Each of three wrist joints in a robot needs a hollow motor shaft, 1,200 a year. A 10.8 mm cable tube runs through it. Positions are from the gear's rear face; plus is toward the brake.

- Nose seal, 14 mm bore: −21 to −18. The shaft must pass it, to keep grease out of the bore.
- Wave generator: −6 to 0; 16 mm bore with flats 14.6 mm apart, pressed on, held by a 1 mm circlip in front. Thrust 64 N either way.
- Shaft seal for 17 mm: +1 to +4.
- Bearings 17 × 26 × 5 mm: +5 to +10, and +28.5 to +33.5. The rear one locates the shaft, with a 1 mm snap ring behind it.
- Rotor, 19.5 mm bore, bonded: +13 to +25.
- Brake disc, bored like the wave generator: +41.5 to +48.4, sliding 0.5 mm each way.
- Encoder ring, 14 mm bore: from +49.
- 0.8 N m peak, 3,600 rpm.

At 0.8 N m strength hardly matters. The cable tube and the seats decide the shape. C45 is turned, hardened on the nose and seal tracks, and ground between centres. The centres seat in the bore's two mouths, each with a 60° chamfer that is 0.7 mm deep and opens to 12.3 mm at the face. In a sharp mouth, or one with 0.3 mm at 45°, they would bear on an edge only, and the ground seats could run out.

The 11.5 mm bore clears the tube by 0.35 mm a side. The shaft is 75.5 mm long and begins 1 mm beyond the nose seal. Its thinnest wall, at the two 13.96 mm ends behind their chamfers, is 1.23 mm.

Diameters rise from both ends to a 22.5 mm collar that stops the rotor, so each piece slides on from its own side. The wave generator's seat is 16.03 mm: the press carries the torque, and flats 14.5 mm apart are there for safety. A second pair of flats, equally far apart, drives the brake disc and is long enough for its float.

The front seal's track is 0.06 mm smaller than the 17.01 mm bearing seats, so the front bearing passes over it untouched. The rear bearing sits between a 19.4 mm shoulder and the snap ring's groove.

CAD program (build123d, mm):

```python
"""Motor shaft 17. z runs toward the brake; the gear's rear face, from which the brief measures, is at z = 21."""

from dataclasses import dataclass
from math import dist
from build123d import *

SLIP = 0.04
BAND_STRETCH = 1.2
BOND = 0.1
SHAFT_PRESS = 0.01
CAM_PRESS = 0.03  # the wave generator on its shaft: friction alone bears the motor's peak, so the flats take no blows
RETAINER_GAP = 0.03  # for retaining compound
TRACK_RELIEF = 0.06  # the front bearing passes over the seal's track without touching it
LEAD_IN = 0.5
CENTRE_SEAT = 0.8  # the bore's mouths open by this much in diameter, at 60°, to seat the grinding centres
OUTPUT_Z = -7
GAP = 2
BAND_T = 1.5
RECESS_H = 1
CASE_PILOT_H = 3.5
LEAD_ROOM = 1.5  # between the winding and the rear flange
CIRCLIP_T = 1
CIRCLIP_GROOVE = 1.1
CIRCLIP_DEPTH = 0.5
SNAP_RING_PLAY = 0.05
SNAP_RING_ROOM = 2.5  # its groove and the land behind it
BRAKE_HUB_Z = 3
BRAKE_FLOAT = 0.5  # the disc slides on its flats this far each way at least, so that both of its faces bite
MOTOR_RING_H = 7.5
OUTPUT_RING_T = 1.6
RING_SETTING = 1.5  # the output encoder's ring slides this far each way on the tube, for its gap to be set
READ_GAP = 1
READER_T = 3
PLATE_T = 3
BOARD_T = 1.6
SHORT_PILLAR = 5
CAP_SEAM = 0.8
CORD = 2.5  # the cap's O-ring, squeezed radially by a fifth
GLAND_W = 2


@dataclass(eq=False)
class Joint:
    """The sizes of one joint module. Screws are (thread, length, count). Gears, motors and torques are sized for the arm's load"""

    size: int  # of the strain wave gear
    ratio: int
    rated: int  # N m: the motor's torque x ratio x 0.8, within the gear's permitted mean
    peak: int  # as the driver limits it, for two seconds
    speed: int
    housing_d: float
    wall: float
    branch_z: float
    rim_w: float  # the cap's rim
    spigot_d: float
    spigot_h: float
    spigot_screws: tuple
    output_pcd: float
    output_screws: tuple
    gear_d: float
    gear_pcd: float
    gear_screws: tuple
    ring_d: float
    ring_h: float
    roller_d: float
    race_w: float
    cup_d: float
    spline_h: float
    case_d: float
    case_flange: float
    case_screws: int
    ledge: float
    stator_d: float
    stator_bore: float
    stack: float
    winding: float
    slots: int
    bearing: tuple  # bore, outside, width
    preload: tuple  # the wave washer: fitted and free height, newtons as fitted
    seal: tuple  # outside, width
    nose_seal: tuple  # bore, outside, width
    tail_bearing: tuple  # bore, outside, width
    shaft_bore: float
    nose_d: float
    flats: float
    tube_body: float
    tube_bore: float
    back_t: float
    brake_d: float
    brake_h: float
    brake_pcd: float
    brake_screws: tuple
    lead_r: float
    lead_hole: float
    pillar_pcd: float
    post_flats: float
    encoder_d: float
    bundle_d: float
    board_d: float
    board_hole: float  # with its slit grommet out it passes the bus plugs, so that the board lifts off
    cap_pillar: float
    kit: str  # which set of encoders, plate and driver outline the joint takes

    def __post_init__(self):
        self.r = self.housing_d / 2
        self.seat_d = self.housing_d - 2 * BAND_T
        self.band_bore = self.seat_d - BAND_STRETCH
        self.screw_z = -(GAP + self.spigot_h + 0.5) / 2
        self.hub_d = self.nose_seal[1]
        self.tube_d = self.tail_bearing[0]
        self.tube_seat = self.tube_d + 2
        self.plate_bore = self.tail_bearing[1] + RETAINER_GAP
        self.gear_pilot = self.cup_d + 15
        self.nose_seal_z = OUTPUT_Z + self.race_w
        self.gland_d = self.housing_d - 2 * self.wall + CORD
        self.o_ring_bore = self.gland_d - GLAND_W - CORD
        self.rotor_seat = self.bearing[0] + 2.5
        self.case_pcd = (self.case_d + self.stator_d) / 2
        self.spline_z = OUTPUT_Z + self.ring_h
        self.case_z = self.spline_z + self.spline_h
        self.ledge_z = self.case_z + self.case_flange
        self.washer_z = self.case_z + RECESS_H + self.seal[1]
        self.front_z = self.washer_z + self.preload[0]
        self.rotor_z = self.washer_z + self.bearing[2] + self.winding + 0.5
        self.boss_z = self.rotor_z + self.stack + 1
        self.rear_z = self.boss_z + SNAP_RING_ROOM
        self.rear_top = self.rear_z + self.bearing[2]
        self.bore_groove = self.rear_z - CIRCLIP_T - SNAP_RING_PLAY
        self.shaft_groove = self.rear_top + CIRCLIP_T + SNAP_RING_PLAY - CIRCLIP_GROOVE
        self.case_bore = self.stator_d + BOND
        self.case_end = self.rotor_z + self.stack + self.winding + LEAD_ROOM + CASE_PILOT_H
        self.brake_z = self.case_end + self.back_t
        self.brake_top = self.brake_z + self.brake_h
        self.ring_top = self.brake_top + 6
        self.plate_z = self.ring_top + READ_GAP + READER_T
        self.plate_pillar = round(self.plate_z - self.brake_z)
        self.tube_step = self.ring_top - OUTPUT_RING_T - RING_SETTING
        self.tube_top = self.plate_z + PLATE_T + RING_SETTING
        self.board_z = self.plate_z + PLATE_T + SHORT_PILLAR
        self.cap_z = self.board_z + BOARD_T + self.cap_pillar
        self.length = self.cap_z - CAP_SEAM


SMALL = Joint(size=17, ratio=120, rated=28, peak=54, speed=180, housing_d=84, wall=4, branch_z=54, rim_w=6.5,
              spigot_d=74, spigot_h=12, spigot_screws=(3, 8, 8), output_pcd=36, output_screws=(4, 12, 8),
              gear_d=77, gear_pcd=70, gear_screws=(3, 16, 8), ring_d=62, ring_h=22, roller_d=50, race_w=10, cup_d=43, spline_h=6,
              case_d=62, case_flange=4, case_screws=3, ledge=7, stator_d=50, stator_bore=31, stack=12, winding=3.5, slots=12,
              bearing=(17, 26, 5), preload=(1, 2.2, 70), seal=(23, 3), nose_seal=(14, 20, 3), tail_bearing=(10, 15, 4), shaft_bore=11.5, nose_d=16, flats=14.5, tube_body=10.8, tube_bore=8, back_t=5,
              brake_d=38, brake_h=12, brake_pcd=33, brake_screws=(2, 16, 3), lead_r=21.5, lead_hole=4,
              pillar_pcd=56, post_flats=6, encoder_d=40, bundle_d=3.8, board_d=67, board_hole=14, cap_pillar=18, kit="small")


def chamfered(points):
    """(diameter, z) corners; a third number is the chamfer of that corner."""
    out = []
    for before, p, after in zip([points[-1], *points], points, [*points[1:], points[0]]):
        for q in (before, after) if len(p) > 2 else ():
            f = p[2] / dist((p[0] / 2, p[1]), (q[0] / 2, q[1]))
            out.append((p[0] + (q[0] - p[0]) * f, p[1] + (q[1] - p[1]) * f))
        if len(p) == 2:
            out.append(p)
    return out


def section(points, at=Location()):
    """The half section of a round piece, from (diameter, z) corners."""
    return at * Face(Wire.make_polygon([(d / 2, 0, z) for d, z in chamfered(points)]))


def ring(outside, bore, z0, z1, at=Location()):
    return section([(bore, z0), (outside, z0), (outside, z1), (bore, z1)], at)


def motor_shaft_profile(j):
    """Its nose reaches through the gear into a second seal, so the bore opens outside the grease."""
    d, nose, thin, seat, tail = j.bearing[0] + SHAFT_PRESS, j.nose_d + CAM_PRESS, j.nose_seal[0] - SLIP, j.rotor_seat - BOND, j.nose_d - SLIP
    front, nose_z, tail_z, ring_z, end = j.nose_seal_z - j.nose_seal[2] - 1, j.spline_z - CIRCLIP_T - 2, j.rear_top + SNAP_RING_ROOM, j.ring_top - MOTOR_RING_H, j.brake_top + 3
    mouth, deep = j.shaft_bore + CENTRE_SEAT, CENTRE_SEAT / 2 * 3 ** 0.5
    return [(j.shaft_bore, front + deep), (mouth, front), (thin, front, LEAD_IN), (thin, nose_z), (nose, nose_z, 0.3), (nose, j.case_z), (d - TRACK_RELIEF, j.case_z, 0.25), (d - TRACK_RELIEF, j.front_z - 0.5), (d, j.front_z),
            (d, j.front_z + j.bearing[2]), (seat, j.front_z + j.bearing[2]), (seat, j.rotor_z - 1.5), (j.rotor_seat + 3, j.rotor_z - 1.5), (j.rotor_seat + 3, j.rotor_z), (seat, j.rotor_z),
            (seat, j.rear_z, 0.3), (d, j.rear_z), (d, tail_z, 0.3), (tail, tail_z), (tail, ring_z, 0.3), (thin, ring_z), (thin, end, 0.3), (mouth, end), (j.shaft_bore, end - deep)]


j = SMALL

with BuildPart() as shaft:
    revolve(section(motor_shaft_profile(j)), Axis.Z)
    for d, z in ((j.nose_d, j.spline_z - CIRCLIP_GROOVE), (j.bearing[0], j.shaft_groove)):
        revolve(ring(d + 1, d - 2 * CIRCLIP_DEPTH, z, z + CIRCLIP_GROOVE), Axis.Z, mode=Mode.SUBTRACT)
    for z, way in ((j.case_z, -1), (j.brake_z + BRAKE_HUB_Z - BRAKE_FLOAT, 1)):  # flats secure the wave generator and drive the brake disc
        with BuildSketch(Plane.XY.offset(z)):
            with GridLocations(j.flats + 4, 1, 2, 1):
                Rectangle(4, j.nose_d)
        extrude(amount=way * 20, mode=Mode.SUBTRACT)

result = shaft.part
```
